On top of a road robot a 5 L jug, 176 wide and 294 long, lies in an open carrier that it can be lifted out of; full it weighs 7.5 kg, and the robot may be carried at 2 g. Take the jug's front face and the tops of four feet as datum, y rearward: the feet have M5 threads at x = ±93, y = 12, 60, 209 and 257. The jug's tap points forward, 24 mm in diameter where it is more than 17 ahead of the jug, its axis 19 above the jug's bottom. The jug's long bottom edges are rounded by 14, and from 36 to 40 above its bottom a bead stands out 1.5 all round. Rubber pads, 20 thick in front and 14 at the sides, will hold the jug with 0.5 of play at each, and rubber edging, 1.6 thick on the walls' inside, reaches 7.4 down from the rim. Pigment and water get spilled here; 300 a year.

Spills and daily knocks call for stainless 304. In 1.5 mm sheet the floor, 321 long, spans 186 between the screw rows: 147 N × 186 / 8 over a modulus of 120 mm³ is 28 MPa.

Jug, play and pads fix the inside, so the tray is 208 wide outside and its front wall stands 20.5 ahead of the jug. The rear wall stands 3.5 behind it: 1.5 for the bead, 1.6 for the edging and 0.4 of play. Walls 41 high hold the pads and still leave the jug easy to grasp. The M5 heads, 9.5 wide, begin 0.25 outside the jug's sides. With 0.5 of play a side can come over them, but its rounded bottom edge clears them: at the heads' height of 2.75 it lies 5.7 further in.

A notch 50 wide, open at the top, lets the jug drop in with its tap fitted. It leaves 13 at each side of the tap, and its sill at 7 leaves 1.5 below. The corner ears stop 8 under the rim, clear of the edging. The tray is laser-cut, bent and passivated.

CAD program (build123d, mm):

```python
"""Tank tray. Origin on the road under the robot's axle, x to its left, y rearward, z up; the jug's front face is at y = -398, the tops of the feet are at z = 378."""

from math import radians, tan
from build123d import *

UP = (0, 0, 1)
BOTH = (1, -1)
HANG = (Align.CENTER, Align.CENTER, Align.MAX)
CLEAR = {3: 3.4, 4: 4.5, 5: 5.5, 6: 6.6, 8: 9}
THIN, SHEET, PLATE = 1.5, 2, 3
RELIEF, SEAM = 1, 0.3
DECK_Z = 330
TRIM_DEEP = 9
LIMITER_HIGH = 5
HATCH_Z = DECK_Z - PLATE + LIMITER_HIGH
HATCH_TOP = HATCH_Z + SHEET
FOOT_HIGH = 44
FOOT_HOLES = 48
FEET = [(s * 93, y) for s in BOTH for y in (-362, -165)]
TRAY_Z, TRAY_HALF, TRAY_FRONT_Y, TRAY_REAR_Y, TRAY_HIGH = HATCH_TOP + FOOT_HIGH, 104, -420, -99, 41
NOTCH_WIDE, NOTCH_SILL = 50, 7
JUG_Z = TRAY_Z + THIN


def seat(x, y, z, out=UP):
    """Where a screw's head bears; its z points out of the work."""
    return Location(Plane((x, y, z), z_dir=out))


def mirrored(half):
    """A whole outline, anticlockwise, from its left half listed front to rear."""
    return [*half, *((-x, y) for x, y in reversed(half))]


TRAY_SCREWS = [seat(x, y + t * FOOT_HOLES / 2, JUG_Z) for x, y in FEET for t in BOTH]


def holes(seats, d, depth=8):
    """Holes under those seats, in the part being built."""
    with Locations(*seats):
        Cylinder(d / 2, depth, align=HANG, mode=Mode.SUBTRACT)


def turned(points, plane=Plane.XZ):
    """A flat section with those corners, on that plane."""
    with BuildSketch(plane) as section:
        Polygon(*points, align=None)
    return section.sketch


def inset(outline, by, closed=True):
    """The outline's corners, with every edge moved to its left."""
    corners = [Vector(p) for p in outline]
    lefts = [Vector(a.Y - b.Y, b.X - a.X).normalized() for a, b in zip(corners, corners[1:] + corners[:closed])]
    pairs = zip(lefts[-1:] + lefts, lefts) if closed else zip(lefts[:1] + lefts, lefts + lefts[-1:])
    return [p + (m + n) * (by / (1 + m.dot(n))) for p, (m, n) in zip(corners, pairs)]


def bent(plane, points, t):
    """The section of a bent strip; the metal lies to the left of the points."""
    face, back = [Vector(p) for p in points], inset(points, t, closed=False)
    with BuildSketch(plane) as section:
        Polygon(*face, *reversed(back), align=None)
        for k in range(1, len(face) - 1):
            leftward = (face[k] - face[k - 1]).cross(face[k + 1] - face[k]).Z > 0
            fillet(section.vertices().sort_by_distance(face[k])[0], 2 * t if leftward else t)
            fillet(section.vertices().sort_by_distance(back[k])[0], t if leftward else 2 * t)
    return section.sketch


def flange(a, b, z, high, t, ears=(0, 0), ear_high=None, laps=(False, False)):
    """A square flange on the edge a to b of a plate whose outer face is at z. Ears close its corners; one that laps covers the next flange's edge."""
    start, along = Vector(a.X, a.Y, z), (b - a).normalized()
    out, long = Vector(along.Y, -along.X), (b - a).length - 2 * RELIEF
    plane = Plane(start + along * RELIEF, x_dir=out, z_dir=out.cross(Vector(0, 0, high)))
    extrude(bent(plane, [(-1, 0), (2 * t, 0), (2 * t, abs(high))], t), amount=long, dir=along)
    if any(ears):
        before, after = (t * tan(radians(turn / 2)) + RELIEF - SEAM + lap * t if turn else 0 for turn, lap in zip(ears, laps))
        leg = [(t, 2 * t + RELIEF), (2 * t, 2 * t + RELIEF), (2 * t, ear_high or abs(high)), (t, ear_high or abs(high))]
        extrude(turned(leg, Plane(plane.origin - along * before, plane.x_dir, plane.z_dir)), amount=before + long + after, dir=along)


edge = inset(mirrored([(TRAY_HALF, TRAY_FRONT_Y), (TRAY_HALF, TRAY_REAR_Y)]), 2 * THIN)
with BuildPart() as tray:
    with BuildSketch(Plane.XY.offset(TRAY_Z)):
        Polygon(*edge, align=None)
    extrude(amount=THIN)
    for k in range(len(edge)):
        flange(edge[k - 1], edge[k], TRAY_Z, TRAY_HIGH, THIN, ears=(90, 90), ear_high=TRAY_HIGH - TRIM_DEEP + 1)
    with BuildSketch(Plane.XZ.offset(-TRAY_FRONT_Y)):
        with Locations((0, TRAY_Z + NOTCH_SILL + TRAY_HIGH)):
            RectangleRounded(NOTCH_WIDE, 2 * TRAY_HIGH, 18)
    extrude(amount=-THIN, mode=Mode.SUBTRACT)
    holes(TRAY_SCREWS, CLEAR[5])

result = tray.part
```
